Dust must not fall through the long slot in a measuring machine's housing onto the precision rail below. The bridge's column moves along this slot, so whatever covers it has to let the column by.

Heights count from the rail's top, widths from the slot's reference line. The housing's lips end 139 mm left and 142 mm right of that line, with undersides at 110 mm. The bridge offers a tunnel that travels with it: side faces about 149.8 mm either way, roof at 93 mm, highest obstacle on its floor at 57 mm.

A bracket stands at each end, its top face at 88 mm. Each has two rows of three M4 threads, at -120, 0 and 120 mm; the band uses one row on each bracket, and these two are 1842 mm apart. On each of them a steel strip, 20 mm wide and 2 mm thick, clamps the band under the screws. Between the brackets' top faces 1654 mm are free. A pull of about 100 N is acceptable. One per machine, 100 a year, in a clean room at 20 °C.

The simplest cover is one that stands still while the bridge's tunnel slides along it. A moving bellows would push on the bridge and need room at both ends.

I cut a flat band from 1 mm polyurethane-coated fabric on the laser, 292 mm wide and 1862 mm long. A PVC coating is ruled out, as it gives off hydrogen chloride under the laser. The width is set from both sides: it laps 7 and 4 mm beneath the housing's lips, and leaves just under 4 mm to each tunnel wall. Lying on the brackets, its top is at 89 mm, 4 mm below the tunnel's roof.

Fabric sags, so the screw holes are slots with 8 mm of movement along the band, to pull it taut. Assuming 1.2 kg/m², it weighs 3.4 N per metre; at 100 N it hangs 3.4 x 1.65² / (8 x 100) = 12 mm between the brackets, within the 31 mm above the obstacles.

The model, in build123d:

```python
"""Cover band. Stands still; the walls of the bridge's tunnel pass round its edges, under the housing's lips."""

from build123d import *

UP = (0, 0, 1)
CUT = Mode.SUBTRACT
CLEAR = {3: 3.4, 4: 4.5, 5: 5.5, 6: 6.6, 8: 9, 10: 11}
TABLE_W = 1385
TABLE_D = 1800
TABLE_TOP = 725
BRIDGE_Y = 880
RAIL_H = 70
RAIL_END = 20
BAND_HALF, BAND_T, BAND_Z, BAND_BRACKET_T, BAND_BRACKET_D, BAND_STRIP = 146, 1, 88, 4, 110, (20, 2)
ADJUST = 4


def frame(origin, z=UP, x=None):
    return Location(Plane(origin, x_dir=x, z_dir=z))


def seats(base, normal, points):
    """Where screws bear: z points out of the face."""
    return [base * frame(p, normal) for p in points]


def within(place, many):
    return [place.inverse() * s for s in many]


def sunk(many, depth):
    return [s * Pos(0, 0, -depth) for s in many]


def each(places, many):
    return [p * s for p in places for s in many]


SADDLE = Pos(TABLE_W, BRIDGE_Y, TABLE_TOP + RAIL_H)
RAIL_Y = (RAIL_END - BRIDGE_Y, TABLE_D - RAIL_END - BRIDGE_Y)
HERE = Location()
BAND_BRACKETS = [SADDLE * Pos(0, RAIL_Y[0] - BAND_BRACKET_T, 0), SADDLE * Pos(0, RAIL_Y[1], 0)]
STRIP_YS = (22, BAND_BRACKET_D - BAND_STRIP[0] / 2)
BAND_STRIPS = [b * Pos(0, y, BAND_Z + BAND_T) for b, y in zip(BAND_BRACKETS, STRIP_YS)]
STRIP_SCREWS = seats(HERE, UP, [(x, 0, BAND_STRIP[1]) for x in (-120, 0, 120)])


def block(x, y, z, mode=Mode.ADD):
    with Locations((sum(x) / 2, sum(y) / 2, sum(z) / 2)):
        Box(abs(x[1] - x[0]), abs(y[1] - y[0]), abs(z[1] - z[0]), mode=mode)


def span(half):
    return -half, half


def prism(sketch, ends, plane=Plane.XY, mode=Mode.ADD):
    extrude(plane.offset(ends[0]) * sketch, ends[1] - ends[0], dir=plane.z_dir, mode=mode)


def slots(at, width, travel, depth):
    with BuildSketch() as slot:
        SlotCenterToCenter(travel, width)
    for place in at:
        prism(slot.sketch, (-depth, 0), Plane(place), CUT)


first, last = (p.position.Y for p in within(SADDLE, BAND_STRIPS))
with BuildPart() as part:
    block(span(BAND_HALF), (first - BAND_STRIP[0] / 2, last + BAND_STRIP[0] / 2), (BAND_Z, BAND_Z + BAND_T))
    slots([s * Rot(0, 0, 90) for s in within(SADDLE, sunk(each(BAND_STRIPS, STRIP_SCREWS), BAND_STRIP[1]))], CLEAR[4], 2 * ADJUST, BAND_T)  # to pull it taut

result = part.part
```
